The interlock unit of a plasma etcher's rack is a flat box, 40 mm high, with its circuit board on the bottom. We need that bottom. It should come off downward with the board on it, so that the board can be serviced. All depths are from the box's front. The side walls are 431.6 mm apart inside, and the opening runs from 1.2 to 148.8 mm. Each wall has 3.2 mm holes at depths 16 and 134, 10 mm above its lower edge, for 2.9 mm screws from outside. The board measures 260 x 80 mm and has M3 holes at x 0 and ±124 from the middle, at depths 51 and 119. It needs 6 mm of air below it and weighs up to 0.3 kg with its plugs. The box's lid has sides that reach 16 mm down. Plan for 60 a year in dry air of up to 35 °C.

This is a bottom plate and a board carrier in one, so the board can be fitted and wired before the box is closed. It is 1.2 mm DC01 steel, laser cut, folded along two sides and zinc plated.

Six holes of 4.2 mm take M3 standoffs, 8 mm long, pressed in from below under the board's own holes. They leave 6.8 mm of air under it. Pressing them in avoids loose nuts under the board.

The side flanges are 16 mm high. With the lid's 16 mm they leave 8 mm between them in the 40 mm box. Pilot holes of 2.3 mm let the 2.9 mm screws cut their thread. The plate is 145 mm deep, 1.3 mm short of the box at front and back. It is 431 mm wide, which leaves 0.3 mm on each side and lets it drop out freely; at 431.6 mm, exactly the distance between the walls, a fold that comes out slightly wide would make it jam. The screws still draw the flanges to the walls.

The board's 3 N in the middle gives 3 × 431 / 4 / (136.6 × 1.2² / 6) = 10 MPa, so thin sheet is enough.

CAD program (FreeCAD, mm):

```python
"""Interlock floor, drawn upside down: its underside lies on z = 0 and its flanges point to -z.

y = 0 lies 75 mm behind the box's front, and y points to the front.
"""

import FreeCAD as App
import Part
from FreeCAD import Vector

PILOT = 2.3  # for 2.9 tapping screws
CLINCH = {3: (4.2, 6.3, 1.5), 4: (5.4, 7.9, 2), 5: (6.4, 8.7, 2), 6: (8.7, 11, 4)}  # shank, body, height
THIN_T = 1.2
COVER_FLANGE = 16
COVER_SCREW = 10
COVER_INSET = 16
SIDE_PLAY = 0.3  # to each side wall, so that the cover drops out freely
INTERLOCK_BOX = (434, 40, 150)
INTERLOCK_BOARD_Y = -10
INTERLOCK_POSTS = [(x, y) for x in (-124, 0, 124) for y in (-34, 34)]


def rounded_block(w, length, bottom, top, r):
    """Block centred on the Z axis, with the two top edges that run along Y rounded."""
    block = Part.makeBox(w, length, top - bottom, Vector(-w / 2, -length / 2, bottom))
    edges = [e for e in block.Edges
             if abs(e.CenterOfMass.z - top) < 1e-4 and abs(e.CenterOfMass.y) < 1e-4]
    return block.makeFillet(r, edges)


def channel(w, depth, length, t):
    """Channel with its back on z = 0 and its flanges toward -z; each bend has an inside radius of t."""
    outer = rounded_block(w, length, -depth, 0, 2 * t)
    inner = rounded_block(w - 2 * t, length, -depth, -t, t)
    return outer.cut(inner)


def pierce(shape, points, d, axis=Vector(0, 0, 1), depth=1000):
    """Round holes, so deep to both sides of the points."""
    holes = [Part.makeCylinder(d / 2, 2 * depth, p - axis * depth, axis) for p in points]
    return shape.cut(Part.makeCompound(holes))


def box_cover(size):
    """Top or bottom of a box; its flanges lie inside the walls."""
    cover = channel(size[0] - 2 * (THIN_T + SIDE_PLAY), COVER_FLANGE, size[2] - 4 * THIN_T - 0.2, THIN_T)
    screws = [Vector(0, s * (size[2] / 2 - COVER_INSET), -COVER_SCREW) for s in (-1, 1)]
    return pierce(cover, screws, PILOT, Vector(1, 0, 0))


cover = box_cover(INTERLOCK_BOX)
cover = pierce(cover, [Vector(x, INTERLOCK_BOARD_Y + y, 0) for x, y in INTERLOCK_POSTS], CLINCH[3][0])

result = cover
Part.show(result)
```
